- Carries a 34.5 mm cable conduit over a robot's elbow. 800 a year.
- Datum: elbow axis, forearm level; x forward, z up.
- Pad on the elbow: 38 mm square, top at z 62, centred at x 0, with four M4 threads on a 25 mm square.
- The elbow housing's top is at z 60 and slopes down steeply behind x −66.
- The conduit comes from behind and below, at about 35° to the level, and goes on forward above the forearm.
- Two bought holders keep it. Each is 27 long; its foot is 38 wide, 31 below the conduit's axis, with two M5 threads 18 apart.
- A person may grab the conduit: 200 N at either holder, in any direction.
- The forearm must rise at least 75° before the bracket meets the upper arm behind it.

One strip does it: S235, 38 mm wide like the pad and the holders' feet, laser-cut, bent once and powder-coated.

The front holder sits at x 66. Behind, the strip bends down 28° at x −76, so that the rear holder faces the arriving conduit and takes most of its angle. That puts the conduit's axis there 136 mm behind the elbow axis.

This long tail sets the thickness. 200 N acts 123.5 mm from the rear screw row: 24.7 N m. Two 4.5 mm holes leave 29 mm of width, so 5 mm sheet has 29 × 25 / 6 = 121 mm³ and sees 204 MPa, below the 235 yield. 4 mm would see 319 and bend for good.

The tail costs movement: I expect it to meet the upper arm at about 84°, which meets the 75 but must be checked on the first arm. The holder holes are 5.5 mm and the pad holes 4.5.

The part in build123d (millimetres):

```python
"""Elbow bracket, drawn upside down: x runs forward from the elbow axis, and z runs down from the strip's top face, which lies 67 above that axis."""

import math
from typing import NamedTuple
from build123d import *

LEAD_IN = 0.4
PITCH = {2.5: 0.45, 3: 0.5, 4: 0.7, 5: 0.8, 6: 1, 8: 1.25}
CLEAR = {2.5: 2.9, 3: 3.4, 4: 4.5, 5: 5.5, 6: 6.6, 8: 9}


def polar(radius, angle, centre=(0, 0)):
    return centre[0] + radius * math.cos(math.radians(angle)), centre[1] + radius * math.sin(math.radians(angle))


def both(half):
    """Spots or corners, and their mirror images across the first axis."""
    return [*half, *((a, -b, *rest) for a, b, *rest in half[::-1] if b)]


def rounded(corners):
    """An outline from corners (a, b, radius), anticlockwise. An outline lists the circles that it wraps; a hollow one has a negative radius."""
    circles = []
    for before, (a, b, r), after in zip(corners[-1:] + corners[:-1], corners, corners[1:] + corners[:1]):
        come, go = math.atan2(b - before[1], a - before[0]), math.atan2(after[1] - b, after[0] - a)
        turn = (go - come + math.pi) % (2 * math.pi) - math.pi
        r = math.copysign(r, turn)
        circle = (*polar(r / math.cos(turn / 2), math.degrees(come + turn / 2) + 90, (a, b)), r)
        if all(math.dist(circle, other) > 1e-6 for other in circles):
            circles.append(circle)
    return circles


def oblong(a0, a1, b0, b1, r=0):
    return rounded([(a0, b0, r), (a1, b0, r), (a1, b1, r), (a0, b1, r)])


def wire(outline, inset=0):
    """The lines and arcs of an outline."""
    if len(outline) == 1:
        return Wire.make_circle(outline[0][2] - inset, Plane((*outline[0][:2], 0)))
    pairs = list(zip(outline, outline[1:] + outline[:1]))
    normals = [math.degrees(math.atan2(q[1] - p[1], q[0] - p[0]) - math.acos((p[2] - q[2]) / math.dist(p[:2], q[:2]))) for p, q in pairs]
    edges = []
    for (p, q), start, end in zip(pairs, normals[-1:] + normals[:-1], normals):
        r = p[2] - inset
        sweep = (end - start) % 360 if p[2] > 0 else -((start - end) % 360)
        if r:
            edges.append(Edge.make_three_point_arc(*(polar(r, start + sweep * f, p) for f in (0, 0.5, 1))))
        edges.append(Edge.make_line(polar(r, end, p), polar(q[2] - inset, end, q)))
    return Wire(edges)


def revolved(profile, frame=Location()):
    """A solid of revolution from (radius, height) corners."""
    return frame * Solid.revolve(Face(Wire.make_polygon([(r, 0, z) for r, z in profile])), 360, Axis.Z)


POINT = math.tan(math.radians(20))  # of a 140 degree drill


def pilot(cut):
    """Diameter and full depth of the drill that makes or starts a hole."""
    if cut.kind == "tap":
        return round(cut.size - PITCH[cut.size], 2), cut.depth + 2 * PITCH[cut.size]
    return (cut.size - 0.2, cut.depth + 1) if cut.kind == "ream" else (cut.size, cut.depth)


def removed(cut):
    if cut.kind in ("pocket", "face"):
        return [Solid.extrude(Face(cut.side.plane * wire(cut.spots)), cut.side.way * cut.depth)]
    if cut.kind == "spigot":
        inner, outer = (d / 2 for d in cut.size)
        profile = [(inner, 0), (outer, 0), (outer, cut.depth), (inner, cut.depth)]
    elif cut.kind in ("spot", "bore", "seat"):
        r = cut.size / 2
        mouth = [(r, cut.depth - LEAD_IN), (r + LEAD_IN, cut.depth)] if cut.kind == "seat" else [(r, cut.depth)]
        profile = [(0, 0), (r, 0), *mouth, (0, cut.depth)]
    else:
        r, (d, deep) = cut.size / 2, pilot(cut)
        below = [] if cut.kind == "drill" else [(d / 2, -cut.depth), (d / 2, -deep)]
        profile = [(0, 0), (r, 0), (r, -cut.depth), *below, (0, -deep - POINT * d / 2)]
    return [revolved(profile, cut.side.frame(spot)) for spot in cut.spots]


def machine(cuts):
    """Takes the features out of the part that is being built."""
    for cut in cuts:
        add(removed(cut), mode=Mode.SUBTRACT)


class Sheet(NamedTuple):
    """A laser-cut piece: its outline, the outlines of its windows, and holes that are tapped afterwards."""
    thickness: float
    outline: list
    windows: list
    cuts: list = ()


def rounds(spots, d):
    return [[(a, b, d / 2)] for a, b in spots]


def sheet_piece(sizes):
    with BuildPart() as piece:
        extrude(Face(wire(sizes.outline), [wire(window) for window in sizes.windows]), amount=sizes.thickness, dir=(0, 0, 1))
        machine(sizes.cuts)
    return piece.part


BEND_K = 0.38


def allowance(angle, t):
    """Flat length of a bend whose inside radius is one thickness."""
    return math.radians(abs(angle)) * t * (1 + BEND_K)


ELBOW_HOLES = both([(12.5, 12.5), (-12.5, 12.5)])
HOLDER_PITCH = 18
ELBOW_BRACKET_T = 5
ELBOW_BRACKET_BENDS, FRONT_HOLDER_X, REAR_HOLDER_ALONG = [(-76, 28)], 66, 46
REAR_HOLDER_FLAT = ELBOW_BRACKET_BENDS[0][0] - allowance(ELBOW_BRACKET_BENDS[0][1], ELBOW_BRACKET_T) - REAR_HOLDER_ALONG
ELBOW_BRACKET = Sheet(ELBOW_BRACKET_T, oblong(REAR_HOLDER_FLAT - 15, FRONT_HOLDER_X + 13, -19, 19, 2),
                      rounds(ELBOW_HOLES, CLEAR[4]) + rounds(both([(FRONT_HOLDER_X, HOLDER_PITCH / 2), (REAR_HOLDER_FLAT, HOLDER_PITCH / 2)]), CLEAR[5]))
sizes = ELBOW_BRACKET
bends = ELBOW_BRACKET_BENDS
cuts = ()

flat, t = sheet_piece(sizes), sizes.thickness
with BuildPart() as piece:
    add(flat)
    for x, angle in bends:
        way = math.copysign(1, x)
        root, hinge = Plane((x, 0, 0), z_dir=(way, 0, 0)), Axis((x, 0, 2 * t), (0, -way, 0))
        split(bisect_by=root, keep=Keep.BOTTOM)
        add(Solid.revolve(piece.faces().sort_by(Axis(root.origin, root.z_dir))[-1], angle, hinge))
        flange = flat.solid().split(root.offset(allowance(angle, t)), Keep.TOP)
        add(flange.translate((-way * allowance(angle, t), 0, 0)).rotate(hinge, angle))
    machine(cuts)

result = piece.part
```
